- Job: clamp the inner rings of two matched angular contact bearings (30 × 47 × 9 mm) against a shoulder on a gearbox input shaft, closing them to their preload.
- Shaft: M30 × 1 thread, 4.5 mm long, ending 1.5 mm before the bearing's face.
- Bearing: inner ring 35.6 mm outside; the fixed outer ring starts at 41.4 mm.
- Housing round the nut: 42 mm bore. A lip seal stands 6.5 mm from the bearing's face.
- A loose spacer of 43 mm bore is slipped over the nut afterwards.
- Thrust up to 0.6 kN, rarely 0.95 kN, speed up to 4,000 rpm in both directions, in grease.
- It is tightened on the bench with a standard hand tool and must not work loose.
- Quantity: 800 a year.

Space decides the outline. At 39 mm the nut covers the bearing's inner ring fully, clears the fixed outer ring by 1.2 mm and the housing by 1.5 mm, and lets the spacer pass. At 6 mm wide it stops 0.5 mm short of the seal.

That leaves no room for a tab washer, so the nut is set with thread locker, which holds in both directions of turning. The fine M30 × 1 thread engages for about four turns, ample for a light preload and 0.95 kN.

Four slots, 5 mm wide and 2 mm deep, take a hook spanner. Their rounded corners suit a small end mill, and 2.5 mm of steel remains between slot and thread. Four equal slots also keep the nut in balance.

C45 is strong enough without hardening. The nut is turned and threaded on a stub, slotted there, then faced to width.

CAD program (build123d, mm):

```python
"""Locknut. Closes the matched input bearings to their preload; set with thread locker."""

from build123d import *

EDGE, LEAD = 0.3, 0.5  # broken edge, lead-in chamfer
INPUT_BEARING = (30, 47, 9, 4.8, 18, (4.5,))  # 71906, a matched pair back to back
INPUT_D = INPUT_BEARING[0]
NUT_D = 39
NUT_W = 6
NUT_SLOTS = 4
NUT_SLOT_W = 5
NUT_SLOT_DEPTH = 2
NUT_SLOT_R = 1.1


def wall(d, length, chamfer_size=EDGE):
    return [(d, 0, chamfer_size), (d, length, chamfer_size)]


NUT_WALLS = wall(NUT_D, NUT_W, LEAD), wall(INPUT_D, NUT_W, 0)


def outline(outside, inside):
    """The closed half section between two walls, as (radius, z), with its chamfers."""
    corners = [*outside, *(c for c in reversed(inside) if c not in outside)]
    places, points = [Vector(c[0] / 2, c[1]) for c in corners], []
    for k, (corner, place) in enumerate(zip(corners, places)):
        size = corner[2] if len(corner) > 2 else 0
        neighbours = places[k - 1], places[(k + 1) % len(places)]
        points += [place + (n - place).normalized() * size for n in neighbours] if size > 0 else [place]
    return [(p.X, p.Y) for p in points]


def half_section(outside, inside=None):
    inside = inside or [(0, outside[0][1]), (0, outside[-1][1])]
    with BuildSketch(Plane.XZ) as sketch:
        with BuildLine():
            Polyline(*outline(outside, inside), close=True)
        make_face()
        for d, z, size in (c for c in (*outside, *inside) if len(c) > 2 and c[2] < 0):
            fillet(sketch.vertices().sort_by_distance((d / 2, z, 0))[0], -size)
    return sketch.sketch


with BuildPart() as nut:
    revolve(half_section(*NUT_WALLS), Axis.Z)
    with BuildSketch():
        with PolarLocations(NUT_D / 2, NUT_SLOTS):  # for a hook spanner
            RectangleRounded(2 * NUT_SLOT_DEPTH, NUT_SLOT_W, NUT_SLOT_R)
    extrude(amount=NUT_W, mode=Mode.SUBTRACT)

result = nut.part
```
